We need a balance weight for the crank of a tube mixer, 2,000 a year. It rides on the spindle at up to 2,500 rpm and must give 6.0 kg mm about the spindle's axis, opposite the crank. Of that, 0.1 offsets the crank's own neck and journal; the rest works against the loaded tray and a smaller weight at the spindle's foot.

The seat is the flat top of a 42 mm hub. A 20 mm neck rises from it, its axis 1.8 mm off the spindle's. The hub has two M4 threads, 15.5 mm to either side of the neck's axis and 5 mm beyond it, seen from the spindle's axis.

A bearing holder, 56 mm across and centred on the neck, circles 11 mm above the seat. Nothing may touch it. Sideways there is room for a sweep of 80 mm radius. An assembler must not be able to fit the weight back to front. The space is closed, in rooms of 4 to 40 °C.

Mild steel S235 gives the moment in 8 mm, which fits the 11 mm of height; aluminium of the same outline would need 23 mm. The weight is laser cut from plate, drilled and zinc plated.

It is a 150° sector of 56 mm radius on a 48 mm hub. About the neck's axis it has 6.5 kg mm. The neck stands 1.8 mm to the wrong side, which costs 0.30 kg × 1.8 mm = 0.5 and leaves 6.0 kg mm about the spindle.

Two M4 screws hold it. At full speed it pulls with 0.006 × 262² = 410 N, or 205 N a screw, which is about 23 N/mm² on the thread's section. Their holes are countersunk, because the holder passes 3 mm above the plate and a 4 mm cap head would strike it. The countersinks also centre the weight, so the bore can be 20.4 mm and clear the neck. As the holes lie 5 mm off the neck's axis, a weight turned by 180° doesn't meet the threads.

The part in CadQuery (millimetres):

```python
"""Counterweight."""

import math

import cadquery as cq

HUB_D = 42
NECK_D = 20
WEIGHT_R, WEIGHT_ANGLE, WEIGHT_T, WEIGHT_SCREW = 56, 150, 8, (15.5, -5)  # its screws fit one way round only
WEIGHT_BORE, WEIGHT_SINK = NECK_D + 0.4, 9
CLEAR = {3: 3.4, 4: 4.5, 5: 5.5, 8: 9, 12: 13.5}  # clearance holes
WEIGHT_HOLES = [(side * WEIGHT_SCREW[0], WEIGHT_SCREW[1]) for side in (-1, 1)]


def sector(radius, hub, thickness):
    half = math.radians(WEIGHT_ANGLE / 2)
    x, y = math.sin(half), math.cos(half)
    return (
        cq.Workplane("XY")
        .moveTo(radius * x, radius * y)
        .threePointArc((0, radius), (-radius * x, radius * y))
        .lineTo(-hub / 2 * x, hub / 2 * y)
        .threePointArc((0, -hub / 2), (hub / 2 * x, hub / 2 * y))
        .close()
        .extrude(thickness)
        .edges("|Z")
        .fillet(4)
    )


result = (
    sector(WEIGHT_R, HUB_D + 6, WEIGHT_T)
    .faces(">Z")
    .workplane(origin=(0, 0, WEIGHT_T))
    .hole(WEIGHT_BORE)
    .pushPoints(WEIGHT_HOLES)
    .cskHole(CLEAR[4], WEIGHT_SINK, 90)
)
```
